The front and rear pairs of posts on our bench press each need a tie near the bench, to keep them at their spacing when the press is carried or dragged. It takes no pressing force; the worst is the press's own weight, 26 kg, hung or dragged from one foot.

Measured from the press's centreline and the bench top: one M10 bolt passes through each post at 154 mm to either side, 35 mm up. The tie lies against the posts' flat inner faces. Their side legs stand 340 mm apart inside. The feet come up 3 mm from the bench, and the bed's cross ties start at 68 mm. It lives in a damp workshop, and we need 8,000 a year.

The tie only has to hold two bolts 308 mm apart, so it is a flat bar of S235, sawn, drilled in a jig and powder coated. Nothing calls for a bend or a weld.

The section is 40 x 4 mm. Pushed from the ends it buckles at about π² x 210,000 x 213 / 308² = 4.7 kN, far above the 255 N weight of the press. The 40 mm width leaves 14.5 mm of metal above and below each 11 mm hole, and gives the bolted faces a broad seat on the posts.

A length of 326 mm leaves 7 mm at each end, so the bar clears the side legs of the posts, and their 6 mm root radius by 1 mm. At 332 mm, with 4 mm left, its end edges would ride about 0.3 mm up that radius, and it would not lie flat on the posts. The 3.5 mm of metal left beyond each hole shears out only at about 2 x 3.5 x 4 x 136 = 3.8 kN, still far above the press's weight. The nut's 20 mm washer overhangs the end of the bar by 1 mm, but bears all round the hole. It stands from 15 to 55 mm above the bench, between the feet and the bed's ties.

CAD program (OpenSCAD, mm):

```openscad
// Spreader, lying flat: x = 0 is the press's centreline, y = 0 the bolts' height,
// 35 mm above the bench, and z = 0 the face that lies against the posts.

$fn = 96;

clear_10 = 11;  // M10 clearance hole
post_x = 154;
spreader_len = 326;  // its ends stay clear of the posts' 6 mm root radius
spreader_w = 40;
spreader_t = 4;
eps = 0.01;

difference() {
    translate([-spreader_len / 2, -spreader_w / 2, 0])
        cube([spreader_len, spreader_w, spreader_t]);
    for (x = [-post_x, post_x])
        translate([x, 0, -eps])
            cylinder(d = clear_10, h = spreader_t + 2 * eps);
}
```
